- Keeps a 198 kg counterweight from touching the walls as it runs up and down inside a column. The weight hangs on chains; the guides carry none of it.
- Foot: stands on a 25 mm steel table, z = 0, held by an M12 x 45 screw from below.
- Head: passes into a 25.4 mm hole in a plate between z = 2,470 and 2,490.
- Plastic shoes with a 25.4 mm bore slide on it, 472 mm apart. They press in opposite directions with about 60 N each.
- The weight has 8 mm of room to the wall, and 6 mm to a cable duct in one corner of the column.
- It must go in from above, with the column already standing.
- Greaseless and dusty.
- Needed: 120 a year.

Since the chains hold the weight, this only has to be straight, smooth and stiff enough. Bright C45 bar of 25 mm comes with a running surface, so nothing needs turning over its length.

The two shoes load it as a couple of 60 x 0.472 = 28 N m. Taken as hinged at both ends, the bar gives least with the weight at mid-height and most with it near an end, the shoes 170 and 642 mm from there. The farther shoe's own push then bends the bar by P a² b² / 3 E I L, with a = 642 and b = 1,828: 2.8 mm. The other shoe takes back 0.9, which leaves 1.9 mm. With 0.2 mm of play at the shoe and as much at the head, the weight moves 2.3 mm at most, and still clears the duct by 3.7.

The bar is 2,488 long. Its foot is tapped M12, 28 deep, for the 20 mm of screw that comes through the table. Its head simply stands 18 mm deep in the top plate's hole, 2 mm below the upper face. With no thread at the top, the length can vary by a saw cut's tolerance, and the bar slides in from above.

The model, in build123d:

```python
"""Guide rod."""

from build123d import *

UP = (0, 0, 1)
STAND = (Align.CENTER, Align.CENTER, Align.MIN)
CUT = Mode.SUBTRACT
GUIDE_D = 25
GUIDE_H = 2488


def facing(point, way, x=None):
    """The place at a point whose z runs along way."""
    return Plane(point, x_dir=x, z_dir=way).location


def bosses(points, way, d, length, mode=Mode.ADD):
    with Locations(*[facing(point, way) for point in points]):
        Cylinder(d / 2, length, align=STAND, mode=mode)


def disc(d, z0, z1, mode=Mode.ADD):
    bosses([(0, 0, min(z0, z1))], UP, d, abs(z1 - z0), mode)


with BuildPart() as rod:
    disc(GUIDE_D, 0, GUIDE_H)
    disc(12, 0, 28, CUT)

result = rod.part
```
